- Short strut between two rocker arms of a wheeled robot. It passes load from one arm down to the other.
- Two spherical plain bearings, 50 mm apart: 22 mm outside, outer ring 7 mm wide, inner ring 10 mm wide. They are pressed in.
- The bearings' mid-plane lies 7.5 mm from the arms' flat faces; the link must not touch them.
- Load: up to 1.8 kN, in compression when driving and in tension when a drive wheel is jacked up. The arms swing 2.3° in opposite directions.
- Indoor use, floors mopped damp; no regreasing.
- 120 a year.

With 50 mm between centres and 1.8 kN, strength hardly matters; holding the bearings does. An 8 mm plate covers the 7 mm outer rings fully, and still leaves 3.5 mm to the arms' faces.

The outline is a plain slot shape, 34 mm wide, which leaves 6 mm round each bearing. Beside a bore the section is 12 x 8 mm: 1800 / 96 = 19 MPa.

S235 is enough, laser cut and powder coated against damp. A laser edge is too rough for a press fit, so the two holes are drilled and reamed, 0.03 mm under the bearing's size. They are plugged for the coating: its film, some 0.08 mm thick, would spoil the fit. A chamfer to 23 mm on one face starts each bearing straight. Both go in from that side.

CAD program (build123d, mm):

```python
"""Rocker link."""

import math
from build123d import *

plate_t = 8
link_l = 50
link_w = 34
link_bearing = (12, 22, 10, 7, 18)
link_lead_in = link_bearing[1] + 1
press = 0.03  # the bearings' seats are reamed so much under size
CUT = Mode.SUBTRACT
STANDING = (Align.CENTER, Align.CENTER, Align.MIN)


def plan(z):
    """Sketch plane (x, y) at height z; it extrudes upward."""
    return Plane.XY.offset(z)


def outline(points, r=0):
    """A sketch through the corners (u, v) or (u, v, radius)."""
    corners = []
    for before, here, after in zip(points[-1:] + points[:-1], points, points[1:] + points[:1]):
        p, radius = Vector(*here[:2]), here[2] if len(here) > 2 else r
        a, b = (Vector(*before[:2]) - p).normalized(), (Vector(*after[:2]) - p).normalized()
        half = math.acos(max(-1, min(1, a.dot(b)))) / 2
        reach = radius / math.tan(half)
        corners.append((p + a * reach, p + (a + b).normalized() * (radius / math.sin(half) - radius) if radius else None, p + b * reach))
    with BuildSketch() as shape:
        with BuildLine():
            for (start, middle, end), following in zip(corners, corners[1:] + corners[:1]):
                if middle is not None:
                    ThreePointArc(start, middle, end)
                if (following[0] - end).length > 1e-6:
                    Line(end, following[0])
        make_face()
    return shape.sketch


def window(u0, u1, v0, v1, r=0):
    return outline([(u0, v0), (u1, v0), (u1, v1), (u0, v1)], r)


def pad(sketch, plane, depth, mode=Mode.ADD):
    extrude(plane * sketch, amount=depth, dir=plane.z_dir, mode=mode)


def rounds(d, spots, plane, depth, mode=Mode.ADD):
    """Round bosses from the plane; a negative depth goes behind it."""
    with Locations(*[plane.offset(min(depth, 0)) * Pos(*spot) for spot in spots]):
        Cylinder(d / 2, abs(depth), align=STANDING, mode=mode)


def holes(d, spots, plane, depth):
    rounds(d, spots, plane, depth, CUT)


def sunk(top_d, d, spots, plane):
    """90 degree countersinks and lead-ins, in a face that looks along the plane's normal."""
    depth = (top_d - d) / 2
    with Locations(*[plane.offset(-depth) * Pos(*spot) for spot in spots]):
        Cone(d / 2, top_d / 2, depth, align=STANDING, mode=CUT)


r = link_w / 2
with BuildPart() as part:
    pad(window(-r, r, -r, link_l + r, r), plan(-plate_t / 2), plate_t)
    holes(link_bearing[1] - press, [(0, 0), (0, link_l)], plan(-plate_t / 2), plate_t)
    sunk(link_lead_in, link_bearing[1] - press, [(0, 0), (0, link_l)], plan(plate_t / 2))

result = part.part
```
